Needed: 100,000 a year of the body-side half of a toy robot's right foot, which rolls on two wheels. Datum: the floor under the ankle, on the foot's middle plane; x rearward, y up, depth toward the body.

- Outer half's rim: x −52 to 41, y 3 to 62, heel sloping from (16, 47) to (41, 18). Fixing points at (−41, 12) and (4, 10).
- Its posts, 5.5 mm at the root with 0.75° of draft, need support at their free ends. Ankle (0, 42.1): tip 13 deep, moving part to 10. Link (−18, 42.1) and brake (−27, 25): tips 7 deep, moving parts to 4.
- Axles 3 × 24, centred, at (−23, 9) and (27, 9). Wheels 18 across and 16 wide, hubs 18 long.
- Soft claws: a tab 12 wide and 5 high enters the front at y 24; its 4 mm cross peg, 20 long, lies at x −45.2.
- Soft heel spur: a fin 3 thick, x 27 to 35, through the heel, with a bead 5 thick along its inner edge.
- Leg frame and link come down through the foot's top, from the middle plane to 4 deep, and rock 10° either way. Upright, the frame spans about x −8 to 6 there. The brake rod passes beside them, in the outer half.
- Load: 11 N on the ankle, and falls from a table.

The ankle post would be a cantilever if only the outer half held it. This half therefore has a tapered socket for each post, 5.3 mm wide at the mouth for the ankle and 5.5 mm for the other two. The sockets' faces lie 10.2 and 4.2 mm deep, which leaves the moving parts 0.2 mm of play on this side and takes in nearly 3 mm of each post.

The shell is moulded ABS with a 1.7 mm wall, drawn straight toward the body. Blind bores of 3.05 mm, 12.4 mm deep, hold the axles' ends, so no clips are needed. The bosses round them stop 0.3 mm short of the wheel hubs, and 3 mm webs tie them to the sole. The wheel arches are 20 mm across, about 1 mm clear of the treads.

Two wells take the heads of 2.2 × 6.5 tapping screws, which enter from this side, where they are seen least. Notches in the rim let in the claws' tab and the spur's fin. As the foot closes, 4.2 mm sockets take the ends of the tab's peg, and the heel's wall catches the fin's bead, so the soft pieces need no screws of their own.

CAD program (build123d, mm):

```python
"""Right foot inner."""

import math
from collections import namedtuple
from functools import cache
from build123d import *

DRAFT = 0.75  # ribs, bosses and bores
SKIN_DRAFT = 3  # sculpted skins, at the parting
WALL = 1.7
LEAD_IN = 0.4  # the chamfer on pegs and posts, and the countersink of bores
FIELD_DEEP, SEAM = 0.5, 1.2  # the depth of the sunk fields; the width of a moulded seam between plates
Screw = namedtuple("Screw", "d length pilot clear boss well")
LARGE = Screw(2.6, 8, 2.05, 2.9, 5.4, 5.6)  # tapping screw 2.6 x 8
SMALL = Screw(2.2, 6.5, 1.75, 2.5, 4.6, 4.8)  # tapping screw 2.2 x 6.5
SPIGOT, SEAT = 1.0, 1.4  # a boss enters its well, and the floor under the screw's head
LEG_Y = 41
FRAME_Z = (-1, 3)
ANKLE_HUB = 6
LINK_AHEAD = 18
ROD_THICK = 2.6
FOOT_Y, SOLE, ANKLE = 44, 3, 42.1
FOOT = tuple((x, top, x, SOLE, half, full, 1) for x, top, half, full in (
    (-52, 31, 17, 0.75), (-41, 38, 19, 0.75), (-31, 46, 19.5, 0.72), (-25, 59, 19.5, 0.75), (-17, 68, 19.5, 0.72), (2, 68, 19.5, 0.72), (14, 58, 19.5, 0.7), (28, 44, 19, 0.75), (41, 30, 16, 0.8)))
FOOT_TOP, HEEL = 62, [(16, 47), (41, 18)]
SIDE_PLATE = [(-15, 5.5, 3), (38, 5.5, 2), (40, 17, 4), (8, 23, 40), (-16, 19, 5)]
FOOT_FIELDS = [[(-42, 45), (-36, 45), (-31, 20), (-37, 18)], [(-31, 56), (-25, 56), (-22, 40), (-12, 28), (-22, 25), (-29, 38)]]
PLATE_SEAM, ANKLE_RINGS = [(13.5, 23), (10, 17.5), (14.5, 13), (11, 7.5)], [(17.5, 20), (24, 26.5)]
FOOT_SCREWS = [(-41, 12), (4, 10)]
ROLLERS = (-23, 27)
TYRE_D = 18
TYRE_WIDE = 16
AXLE = 3
AXLE_LONG = 24
BRAKE_AT = (ROLLERS[0] - 4, 25)
TOE_AT = (-52.2, 24)


def cos(degrees):
    return math.cos(math.radians(degrees))


def sin(degrees):
    return math.sin(math.radians(degrees))


def tan(degrees):
    return math.tan(math.radians(degrees))


def polar(radius, angle, centre=(0, 0)):
    return centre[0] + radius * cos(angle), centre[1] + radius * sin(angle)


def bearing(a, b):
    """The direction from a to b, in degrees."""
    return math.degrees(math.atan2(b[1] - a[1], b[0] - a[0]))


def cut(*tools):
    add(list(tools), mode=Mode.SUBTRACT)


def hand(side):
    """Turns the piece that is being built into its mirror image, for side -1."""
    if side < 0:
        mirror(about=Plane.XY, mode=Mode.REPLACE)


def rod(a, b, d, d_end=None):
    """A cylinder or cone from a to b."""
    a, way = Vector(a), Vector(b) - Vector(a)
    if d_end is None or abs(d_end - d) < 1e-6:
        return Solid.make_cylinder(d / 2, way.length, Plane(a, z_dir=way))
    return Solid.make_cone(d / 2, d_end / 2, way.length, Plane(a, z_dir=way))


def pin(at, z0, z1, d, grow=0):
    """A round feature along z, d across at z0. grow 1 or -1: it widens or narrows toward z1 by the draft."""
    return rod((*at, z0), (*at, z1), d, d + 2 * grow * tan(DRAFT) * abs(z1 - z0))


def post(at, z0, z1, d, grow=-1, lead=LEAD_IN):
    """A pin whose end at z1 is chamfered."""
    r = d / 2 + grow * tan(DRAFT) * abs(z1 - z0)
    return turned([(0, z0), (d / 2, z0), (r, z1 - math.copysign(lead, z1 - z0)), (r - lead, z1), (0, z1)], Pos(*at))


def inset(points, by):
    """The polygon with each side moved inward."""
    turn = math.copysign(1, sum(a[0] * b[1] - a[1] * b[0] for a, b in zip(points, points[1:] + points[:1])))
    out = []
    for a, p, b in zip(points[-1:] + points[:-1], points, points[1:] + points[:1]):
        u, v = polar(1, bearing(a, p) + 90 * turn), polar(1, bearing(p, b) + 90 * turn)
        reach = by / (1 + u[0] * v[0] + u[1] * v[1])
        out.append((p[0] + (u[0] + v[0]) * reach, p[1] + (u[1] + v[1]) * reach, *p[2:]))
    return out


def outline(points, z=0.0):
    """A closed outline through corners (x, y) or (x, y, radius)."""
    edges, ends = [], []
    for a, p, b in zip(points[-1:] + points[:-1], points, points[1:] + points[:1]):
        corner = Vector(p[0], p[1], z)
        u, v = ((Vector(q[0], q[1], z) - corner).normalized() for q in (a, b))
        half, radius = u.get_angle(v) / 2, p[2] if len(p) > 2 else 0
        ends.append((corner + u * (radius / tan(half)), corner + (u + v).normalized() * (radius / sin(half) - radius), corner + v * (radius / tan(half))))
    for here, after in zip(ends, ends[1:] + ends[:1]):
        if (here[0] - here[2]).length > 1e-6:
            edges.append(Edge.make_three_point_arc(*here))
        edges.append(Edge.make_line(here[2], after[0]))
    return Wire(edges)


def prism(points, z0, z1, grow=0, draft=DRAFT):
    """The outline at z0, carried to z1. grow 1 or -1: it widens or narrows on the way by the draft."""
    if not grow:
        return Solid.extrude(Face(outline(points, z0)), (0, 0, z1 - z0))
    return Solid.make_loft([outline(points, z0), outline(inset(points, -grow * tan(draft) * abs(z1 - z0)), z1)], ruled=True)


def rect(x0, x1, y0, y1, radius=0):
    return [(x0, y0, radius), (x1, y0, radius), (x1, y1, radius), (x0, y1, radius)]


def block(x0, x1, y0, y1, z0, z1, grow=0, radius=0):
    return prism(rect(x0, x1, y0, y1, radius), z0, z1, grow)


def strip(path, width, round_ends=True):
    """The outline of a bar of that width along the path."""
    line = [polar(width / 2, bearing(path[1], path[0]), path[0]), *path[1:-1], polar(width / 2, bearing(path[-2], path[-1]), path[-1])] if round_ends else list(path)
    ways = [bearing(a, b) for a, b in zip(line, line[1:])]
    bends = [(b - a + 180) % 360 - 180 for a, b in zip(ways[:1] + ways, ways + ways[-1:])]
    sides = [[(*polar(width / 2 / cos(bend / 2), way + bend / 2 + 90 * s, p), 0.45 * width * (round_ends and k in (0, len(line) - 1))) for k, (p, way, bend) in enumerate(zip(line, ways[:1] + ways, bends))] for s in (-1, 1)]
    return sides[0] + sides[1][::-1]


def seam(path, z0, z1=50, width=SEAM):
    return prism(strip(path, width, False), z0, z1, 1)


def turned(profile, at=Location()):
    """A body of revolution about z, from a closed outline in radius and height."""
    return Solid.revolve(Face(outline(profile)).moved(Plane.XZ.location), 360, Axis.Z).moved(at)


def arch(ax, ay, bx, by, high, full_a, full_b, base, tilt_x, tilt_y):
    """A section that stands on the line from a to b. full: 0.55 rounds that flank like an ellipse, 1 makes it nearly square."""
    a, b, up = Vector(ax, ay, base), Vector(bx, by, base), Vector(tilt_x, tilt_y, 1) * high
    half = (b - a) / 2
    lean = half.normalized() * min(tan(SKIN_DRAFT) * high, 0.04 * half.length)
    poles = [a, a + (up + lean) * full_a, a + up + half * (1.05 - full_a), b + up - half * (1.05 - full_b), b + (up - lean) * full_b, b]
    return Wire([Edge.make_bspline(poles, [0, 0, 0, 0, 0.5, 0.5, 1, 1, 1, 1], 3), Edge.make_line(b, a)])


def even(rows, count):
    """Rows at even steps, on curves that pass through the given ones and never overshoot them."""
    steps = [max(math.dist(a[0:2], b[0:2]), math.dist(a[2:4], b[2:4])) + 0.5 * abs(a[4] - b[4]) for a, b in zip(rows, rows[1:])]
    rates = [[(v - u) / h for u, v in zip(a, b)] for a, b, h in zip(rows, rows[1:], steps)]
    slopes = [rates[0], *([2 * p * q / (p + q) if p * q > 0 else 0 for p, q in zip(a, b)] for a, b in zip(rates, rates[1:])), rates[-1]]
    out = []
    for i in range(count):
        s, k = i * sum(steps) / (count - 1), 0
        while k < len(steps) - 1 and s > steps[k]:
            s, k = s - steps[k], k + 1
        t, h = s / steps[k], steps[k]
        out.append([(1 + 2 * t) * (1 - t) ** 2 * a + t * (1 - t) ** 2 * h * p + t * t * (3 - 2 * t) * b + t * t * (t - 1) * h * q for a, b, p, q in zip(rows[k], rows[k + 1], slopes[k], slopes[k + 1])])
    return out


@cache
def skin(rows, wall=0.0, start=None, end=None, count=20):
    """Half of a sculpted body, lofted through rows (ax, ay, bx, by, high, full_a, full_b[, base]).
    wall: that far under the surface, and a little past the parting. start, end: None leaves that end open, 0 closes it flat, a depth adds a dome."""
    rows, laid = [(*r, 0)[:8] for r in rows], []
    for k, r in enumerate(rows):
        before, after = rows[max(k - 1, 0)], rows[min(k + 1, len(rows) - 1)]
        way = bearing(r[0:2], r[2:4])
        steep = [min(1 / abs(sin(bearing(before[i:i + 2], after[i:i + 2]) - way)), 2.2) for i in (0, 2)]
        run = math.dist([before[0] + before[2], before[1] + before[3]], [after[0] + after[2], after[1] + after[3]]) / 2
        rise, sink = math.hypot(1, (after[4] + after[7] - before[4] - before[7]) / run), 0.4 * abs(wall)
        laid.append([*polar(wall * steep[0], way, r[0:2]), *polar(-wall * steep[1], way, r[2:4]), r[4] - wall * rise + sink, r[5], r[6], r[7] - sink, 0, 0])
    for depth in (start, end):
        r, inner = laid[0], laid[1]
        middle, next_middle = ((r[0] + r[2]) / 2, (r[1] + r[3]) / 2), ((inner[0] + inner[2]) / 2, (inner[1] + inner[3]) / 2)
        out = bearing(r[0:2], r[2:4]) + 90
        out += 180 * (cos(out - bearing(next_middle, middle)) < 0)
        slope = (r[7] - inner[7]) / math.dist(middle, next_middle)
        shifted = lambda by, f: [*(v for i in (0, 2) for v in polar(by, out, (middle[0] + (r[i] - middle[0]) * f, middle[1] + (r[i + 1] - middle[1]) * f))), r[4] * f, r[5], r[6], r[7] + slope * by, *polar(-tan(1.2) * (depth == 0), out)]
        if depth:
            laid = [shifted((depth - wall) * math.sqrt(1 - f * f), f) for f in (0.12, 0.25, 0.4, 0.55, 0.7, 0.82, 0.92)] + laid
        else:
            laid[0] = shifted(-wall if depth == 0 else 0.6 * abs(wall), 1)
        laid.reverse()
    return Solid.make_loft([arch(*r) for r in even(laid, count)])


def hit(solid, origin, way):
    """Where a ray from outside first meets the solid, and the normal there."""
    origin = Vector(origin)
    return min(solid.find_intersection_points(Axis(origin, way)), key=lambda found: (found[0] - origin).length)


def height(solid, at):
    return hit(solid, (*at, 200), (0, 0, -1))[0].Z


def pilot(screw, at, z0, z1):
    """A tapping screw's hole, from its mouth at z0."""
    way = math.copysign(1, z1 - z0)
    return rod((*at, z0 - way), (*at, z1), screw.pilot + 0.02, screw.pilot - 2 * tan(0.55) * abs(z1 - z0))


def boss(screw, at, top, foot=0.0, step=None):
    """A screw boss up to the skin at top, with a spigot that locates it in the well opposite. step: four ribs end at that height, and hold a lever on it.
    Gives what stands in the shell, what stands out of it, and the pilot hole."""
    low = foot if step is None else step
    cross = lambda half, z1: prism([polar(math.hypot(u, v), turn + bearing((0, 0), (u, v)), at) for turn in range(45, 360, 90) for u, v in ((screw.boss / 2 + half + 0.5, -half), (screw.boss / 2 + half + 0.5, half), (half, half))], low, z1, 1)
    stands = [pin(at, low, top + 8, screw.boss + 0.4, 1)] + [cross(0.55, top + 8)] * (step is not None)
    juts = [post(at, low + 0.5, foot - SPIGOT, screw.boss - 0.02 + 0.02 * (low - foot), lead=0.3)] + ([pin(at, step, 1, screw.boss + 0.3, 1), cross(0.5, 1)] if step and step < 0 else [])
    return stands, juts, [pilot(screw, at, foot - SPIGOT, min(top - 1.2, foot + 8.5 * screw.pilot))]


def well(screw, at, top, foot=0.0):
    """The tube in which a screw's head sits, opposite a boss."""
    seat = foot + SPIGOT + SEAT
    stands = [pin(at, foot, top + 8, screw.well + 2.4, 1)]
    return stands, [], [pin(at, seat, top + 20, screw.well, 1), pin(at, foot - 1, seat + 1, screw.clear), pin(at, foot - 1, foot + SPIGOT, screw.boss + 0.2)]


def knob(at, z0, z1, d, edge):
    """A drafted round boss with a rounded edge."""
    return turned([(0, z0), (d / 2, z0), (d / 2 - tan(2 * DRAFT) * (z1 - z0), z1, edge), (0, z1)], Pos(*at))


def gather(*features):
    """The parts of several bosses and wells, sorted into three lists."""
    return [[solid for f in features for solid in f[k]] for k in range(3)]


def foot_skin(wall=0.0):
    (x0, y0), (x1, y1) = HEEL
    slope = prism(inset([(x0 - 6.5, y0 + 15), (x0, y0), (x1 + 5, y1 - 5.8), (70, 12), (70, 90), (x0 - 6.5, 90)], -wall), -3, 40, 1)
    return skin(FOOT, wall, 0, 0, 20).cut(slope)


@cache
def foot_outside():
    outer, raised = foot_skin(), skin(FOOT, -0.9, 0, 0, 20)
    with BuildPart() as outside:
        add(outer)
        cut(*Compound([prism(p, 0.6, 40, 1) for p in FOOT_FIELDS]).cut(skin(FOOT, FIELD_DEEP, 0, 0, 20)).solids())
        rings = [pin((0, ANKLE - 1), 12, 30, out).cut(pin((0, ANKLE - 1), 0, 40, inner)) for inner, out in ANKLE_RINGS]
        add([relief & raised for relief in (prism(inset(SIDE_PLATE, 0.6), 12, 30).cut(seam(PLATE_SEAM, 11, 31)), *rings)])
        add([knob(at, height(outer, at) - 4, height(outer, at) + high, d, edge) for at, d, high, edge in (((0, ANKLE), 13, 1.8, 1.6), ((-2, ANKLE + 10), 7, 1.9, 2), ((-15, 12), 10, 2.6, 2.4), ((-46, 21), 8, 1.6, 1.8))])
    return outside.part


def foot_openings(outer_half):
    """The notches in each half's rim: for the rollers, the claws' tab, the spur's fin, and the way of frame and brake rod."""
    low, high = (LEG_Y - FOOT_Y + z for z in FRAME_Z)
    return [*(pin((x, TYRE_D / 2), -1, TYRE_WIDE / 2 + 0.8, TYRE_D + 2, -1) for x in ROLLERS), block(TOE_AT[0] - 1, TOE_AT[0] + 4, TOE_AT[1] - 2.6, TOE_AT[1] + 2.6, -1, 6.2, -1),
            block(26.9, 35.1, 20, 40, -1, 1.6), block(5, 20, FOOT_TOP - 15, FOOT_TOP + 3, -1, high + ROD_THICK + 1 if outer_half else 0.6 - low)]


@cache
def foot_half(outer_half):
    """The outer half has the posts and bosses, the inner their sockets and the screws' wells."""
    outside, low, high = foot_outside(), *(LEG_Y - FOOT_Y + z for z in FRAME_Z)
    stands, juts, holes = gather(*((boss if outer_half else well)(SMALL, at, 18) for at in FOOT_SCREWS))
    roof = lambda at: height(foot_skin(), at) - WALL - 0.5
    for at, hub in (((0, ANKLE), low - ANKLE_HUB), ((-LINK_AHEAD, ANKLE), low), (BRAKE_AT, low)):
        if outer_half:
            stands.append(pin(at, high + 0.2, 30, 6.8, 1))
            juts.append(post(at, high + 1, hub - 3, LARGE.boss + 0.1))
            holes.append(pin(at, hub - 4, roof(at), 3.2, -1))
        else:
            stands.append(pin(at, 0.2 - hub, 30, 8.2, 1))
            holes.append(pin(at, 0, roof(at), LARGE.boss + 0.2, -1))
    stands += [pin((x, TYRE_D / 2), TYRE_WIDE / 2 + 1.3, 30, 6, 1) for x in ROLLERS] + [pin((TOE_AT[0] + 7, TOE_AT[1]), 6.2, 30, 6.6, 1)]
    stands += [block(x - 1.5, x + 1.5, SOLE, y, z, 30, 1) for x, y, z in [(x, TYRE_D / 2, TYRE_WIDE / 2 + 1.6) for x in ROLLERS] + [(*FOOT_SCREWS[1], 0.5)]]  # webs to the sole
    holes += [pin((x, TYRE_D / 2), 0, AXLE_LONG / 2 + 0.4, AXLE + 0.05) for x in ROLLERS] + [pin((TOE_AT[0] + 7, TOE_AT[1]), 6, 10.5, 4.2, -1)]
    holes += [pin(at, 9, roof(at), d, -1) for at, d in (*(((x, TYRE_D / 2), 2.4) for x in ROLLERS), ((TOE_AT[0] + 7, TOE_AT[1]), 3.6))]  # cored to the wall
    holes += [*foot_openings(outer_half), block(-40, 30, FOOT_TOP, 90, -1, 40, 1)]
    if outer_half:
        stands.append(block(-1, 1, BRAKE_AT[1] - 8, BRAKE_AT[1] + 8, high + ROD_THICK + 1, 30, 1))  # keeps the brake rod on its pin
    with BuildPart() as half:
        add(outside)
        cut(foot_skin(WALL).cut(*stands))
        if juts:
            add(juts)
        cut(*holes)
    return half.part


piece = foot_half(False)
side = 1

with BuildPart() as copy:
    add(piece)
    hand(side)

result = copy.part
```
